The console's front left corner needs an upright strip that joins the side panel to the bowed front panel.

All arcs share one centre, 760 mm above the floor. Depths run inward from the strip's outer face.
- Visible front edge: radius 2,000, from 255 to 1,305 mm above the floor.
- Side panel: 2 mm sheet, outer face 2 deep, front edge at radius 1,934.5. Four M4 screws at radius 1,925, at -13°, -4.5°, 4.5° and 14.5° from level.
- Front panel: 3 mm thick, inner radius 1,993, side edge 15.2 deep, from -14.3° to 15.8° from level.
- Six 15 mm square tubes behind the front panel, ends 10.2 deep, at -13.5° and every 5.7° above.
- A rating label, up to 45 × 80 mm, must lie below the surface.

People push on the front panel with up to 250 N. The strip is wiped with disinfectant. We need 300 a year.

The strip has to hold a sheet, a curved panel and six tube ends, all at different depths. I rout it from 20 mm ABS sheet, from both sides; at 300 a year a mould over a metre long is hard to justify.

The band is 85 mm wide. On the outside, a 20 mm wide step, 4 mm deep, takes the side panel. The M4 threads go 9 mm into the 16 mm left there.

On the inside, a groove 3.4 mm wide and 5 mm deep takes the 3 mm front panel. Six pockets, 10 mm deep, take the tube ends, so a push on the panel passes through the tubes into solid strip. They are 21 mm long for 15 mm tubes, so the cutter's 3 mm corners clear the square ends.

The front edge is rounded to 4 mm at its outer corner, for hands and wiping. The inner corner stands 4 mm proud of the front panel, and left square it would meet the hands that push there with a sharp edge. It is rounded to 1 mm, which leaves 2.8 mm of the 3.8 mm lip in front of the groove flat. The label's recess, 1 mm deep and 85 mm high, runs into the side panel's step and leaves 46 mm of width.

The part in CadQuery (millimetres):

```python
"""Left edge strip."""

import math
import cadquery as cq

DECK_Z = 255
TOP_Z = 1305
BOW_Y, BOW_Z, BOW_R, STRIP_WIDTH, STRIP, STRIP_LAP = 1645, 760, 2000, 85, 20, 20
PANEL = 2
STRIP_SCREWS = (-13, -4.5, 4.5, 14.5)
PITCH = {2: 0.4, 3: 0.5, 4: 0.7, 5: 0.8, 6: 1, 8: 1.25, 10: 1.5, 16: 2}
DRILL_TIP = 0.3


def polar(r, angle):
    return r * math.cos(math.radians(angle)), r * math.sin(math.radians(angle))


def tapped(m, depth):
    """A blind thread with its deeper core hole."""
    core, bottom = round(m - PITCH[m], 1), depth + 3 * PITCH[m]
    return (
        cq.Workplane("XY")
        .polyline([(0, 0), (0, m / 2), (depth, m / 2), (depth, core / 2), (bottom, core / 2), (bottom + DRILL_TIP * core, 0)])
        .close()
        .revolve(360, (0, 0, 0), (1, 0, 0))
    )


def bow_plane(x):
    """A workplane square to x, centred on the console's bow."""
    return cq.Workplane("YZ", origin=(x, BOW_Y, BOW_Z))


STRIP_HOLES = [(BOW_Y - a, BOW_Z + b) for a, b in (polar(BOW_R - STRIP_WIDTH + STRIP_LAP / 2, angle) for angle in STRIP_SCREWS)]
FRONT_R, FRONT_T, FRONT_ENDS, STRIP_EDGE, STRIP_GROOVE, RATING_FIELD = BOW_R - 7, 3, (-14.3, 15.8), 4, 5, (-336, -280, 640, 725)
FRONT_RAIL = 15
FRONT_RAIL_ANGLES = [-13.5 + 5.7 * k for k in range(6)]
STRIP_POCKET = 10
STRIP_INNER_EDGE = 1  # on the lip that stands proud of the front panel

# Bowed strip, trimmed to the console's height
strip = (
    bow_plane(0)
    .circle(BOW_R)
    .circle(BOW_R - STRIP_WIDTH)
    .extrude(STRIP)
    .faces("<X")
    .edges(cq.selectors.RadiusNthSelector(1))
    .fillet(STRIP_EDGE)
    .faces(">X")
    .edges(cq.selectors.RadiusNthSelector(1))
    .fillet(STRIP_INNER_EDGE)
)
trim = cq.Workplane("XY", origin=(0, -400, DECK_Z)).box(3 * STRIP, 400, TOP_Z - DECK_Z, centered=(True, False, False))
strip = strip.intersect(trim)

# Lap over the side panel
strip = strip.cut(bow_plane(0).circle(BOW_R - STRIP_WIDTH + STRIP_LAP).extrude(2 * PANEL))

# Groove for the front panel, open at the top and round at the bottom
middle, half = FRONT_R + FRONT_T / 2, (FRONT_T + 0.4) / 2
start, end = 160, 180 - FRONT_ENDS[0]
end_y, end_z = polar(middle, end)
tip_y, tip_z = polar(half, end + 90)
groove = (
    bow_plane(STRIP - STRIP_GROOVE)
    .moveTo(*polar(middle - half, start))
    .threePointArc(polar(middle - half, (start + end) / 2), polar(middle - half, end))
    .threePointArc((end_y + tip_y, end_z + tip_z), polar(middle + half, end))
    .threePointArc(polar(middle + half, (start + end) / 2), polar(middle + half, start))
    .close()
    .extrude(STRIP_GROOVE)
)
strip = strip.cut(groove)

# Field for the rating plate
y0, y1, z0, z1 = RATING_FIELD
field = (
    cq.Workplane("YZ", origin=(0, (y0 + y1) / 2, (z0 + z1) / 2))
    .rect(y1 - y0, z1 - z0)
    .extrude(1)
    .edges("|X")
    .fillet(4)
)
strip = strip.cut(field)

# Pockets for the front rails
pocket = (
    bow_plane(STRIP - STRIP_POCKET)
    .center((FRONT_RAIL + 0.1) / 2 - FRONT_R, 0)
    .rect(FRONT_RAIL + 0.5, FRONT_RAIL + 6)
    .extrude(STRIP_POCKET)
    .edges("|X")
    .fillet(3)
)
for angle in FRONT_RAIL_ANGLES:
    strip = strip.cut(pocket.rotate((0, BOW_Y, BOW_Z), (1, BOW_Y, BOW_Z), -angle))

# Screw holes in the lap
screw_hole = tapped(4, 9)
for y, z in STRIP_HOLES:
    strip = strip.cut(screw_hole.translate((2 * PANEL, y, z)))

result = strip
```
